An enclosed 3 kW hoist motor, built 2,000 times a year with tools written off over five years, runs at 1,400 rpm in both directions and needs a part on its shaft end that draws air through a grille behind it and drives it forward, round the brake and along the frame's fins. The shaft offers a 20.08 mm seat between a 22.5 mm shoulder and a circlip 26 mm from it, with a key 6 mm wide and 18 mm long, centred 13 mm from the shoulder, whose top lies 12.5 mm from the axis. From the shoulder toward the grille the cowl is 194 mm across inside for 36 mm, then narrows to 137 mm at 70 mm; the brake's screw heads stand 24.6 mm the other way, the brake stops the shaft abruptly, and the air is at -10 to 40 °C.

Because the motor runs both ways, the seven blades are straight and radial and move the same air in either direction. They are 38 mm high and 170 mm across, which leaves 12 mm to the cowl.

A 2.5 mm disc closes the brake side, so air from the grille is thrown outward. The disc is 156 mm across, and the 19 mm ring left round it lets the air turn forward.

Some 10,000 parts over five years carry an injection mould, and PP-GF30 is light and doesn't rust. Everything draws along the shaft: the blades thin from 2.3 mm at the disc to 1.4 mm at their free edge, and the hub has 1° of draft.

A drafted bore would grip at one end only, so it is moulded undersize and reamed to 20 mm, for 0.08 mm interference. The key still drives if the plastic relaxes. A plain 28 mm hub would leave at most 1.2 mm over the keyway, so it is thickened there to at least 3 mm.

CAD program (FreeCAD, mm):

```python
"""Fan."""

import math

import FreeCAD as App
import Part
from FreeCAD import Vector

# DIN 6885 A: shaft diameter, key width, depth in hub
FAN_KEY_SHAFT = 20
FAN_KEY_WIDTH = 6
FAN_KEY_HUB = 2.8
DRAFT = 1
FAN = 170
FAN_DISC = 156
FAN_HUB = 28
FAN_HUB_LENGTH = 26
FAN_WALL = 2.5
BLADES = 7
BLADE_HEIGHT = 38


def turned(*points):
    """The solid of revolution of an outline of (radius, z)."""
    # drawn on the -x side, which keeps the seam clear of the blade
    outline = [Vector(-r, 0, z) for r, z in points]
    face = Part.Face(Part.makePolygon(outline + outline[:1]))
    return face.revolve(Vector(0, 0, 0), Vector(0, 0, 1), 360)


def boss_outline(inset, z):
    """The thickening of the hub over the keyway, with rounded outer corners."""
    x = FAN_HUB / 2 - 3 + 11 / 2 - inset
    y = (FAN_KEY_WIDTH + 7) / 2 - inset
    r = 3 - inset
    m = r * (1 - math.sqrt(0.5))
    return Part.Wire([
        Part.LineSegment(Vector(0, -y, z), Vector(x - r, -y, z)).toShape(),
        Part.Arc(Vector(x - r, -y, z), Vector(x - m, -y + m, z), Vector(x, -y + r, z)).toShape(),
        Part.LineSegment(Vector(x, -y + r, z), Vector(x, y - r, z)).toShape(),
        Part.Arc(Vector(x, y - r, z), Vector(x - m, y - m, z), Vector(x - r, y, z)).toShape(),
        Part.LineSegment(Vector(x - r, y, z), Vector(0, y, z)).toShape(),
        Part.LineSegment(Vector(0, y, z), Vector(0, -y, z)).toShape(),
    ])


def keyway_outline(growth, z):
    """The keyway, from the axis outwards."""
    x = FAN_KEY_SHAFT / 2 + FAN_KEY_HUB + growth
    y = FAN_KEY_WIDTH / 2 + growth
    return Part.makePolygon([Vector(0, -y, z), Vector(x, -y, z), Vector(x, y, z), Vector(0, y, z), Vector(0, -y, z)])


def fan_moulding():
    """The disc lies under z = 0; hub and blades point to the grille. The bore has draft, and stock for the reamer."""
    disc = Part.makeCone(FAN_DISC / 2 - 0.1, FAN_DISC / 2, FAN_WALL, Vector(0, 0, -FAN_WALL))

    inset = FAN_HUB_LENGTH * math.tan(math.radians(DRAFT))
    hub = Part.makeCone(FAN_HUB / 2 - inset, FAN_HUB / 2, FAN_HUB_LENGTH, Vector(0, 0, -FAN_HUB_LENGTH))
    boss = Part.makeLoft([boss_outline(0, 0), boss_outline(inset, -FAN_HUB_LENGTH)], True, True)

    section = Part.makePolygon([
        Vector(0, -1.2, 0),
        Vector(0, 1.2, 0),
        Vector(0, 0.7, -BLADE_HEIGHT),
        Vector(0, -0.7, -BLADE_HEIGHT),
        Vector(0, -1.2, 0),
    ])
    blade = Part.Face(section).extrude(Vector(FAN / 2 + 1, 0, 0))
    blade = blade.common(turned((11, 0), (FAN / 2, 0), (FAN / 2 - 2, 6 - BLADE_HEIGHT), (FAN / 2 - 8, -BLADE_HEIGHT), (45, -BLADE_HEIGHT), (11, -12)))
    blades = [blade.rotated(Vector(0, 0, 0), Vector(0, 0, 1), (i + 0.5) * 360 / BLADES) for i in range(BLADES)]

    fan = disc.fuse([hub, boss] + blades).removeSplitter()

    # the edges of hub and blades on the disc, without the arcs of the rim
    roots = [e for e in fan.Edges if abs(e.CenterOfMass.z + FAN_WALL) < 0.01 and e.CenterOfMass.Length < FAN_DISC / 2 - 10]
    fan = fan.makeFillet(FAN_WALL / 2, roots)

    growth = FAN_HUB_LENGTH * math.tan(math.radians(DRAFT / 2))
    bore = Part.makeCone(FAN_KEY_SHAFT / 2 - 1 + growth, FAN_KEY_SHAFT / 2 - 1, FAN_HUB_LENGTH, Vector(0, 0, -FAN_HUB_LENGTH))
    keyway = Part.makeLoft([keyway_outline(0, 0), keyway_outline(growth, -FAN_HUB_LENGTH)], True, True)
    return fan.cut(bore).cut(keyway)


reamed = Part.makeCylinder(FAN_KEY_SHAFT / 2, FAN_HUB_LENGTH, Vector(0, 0, -FAN_HUB_LENGTH))
result = fan_moulding().cut(reamed).removeSplitter()
Part.show(result)
```
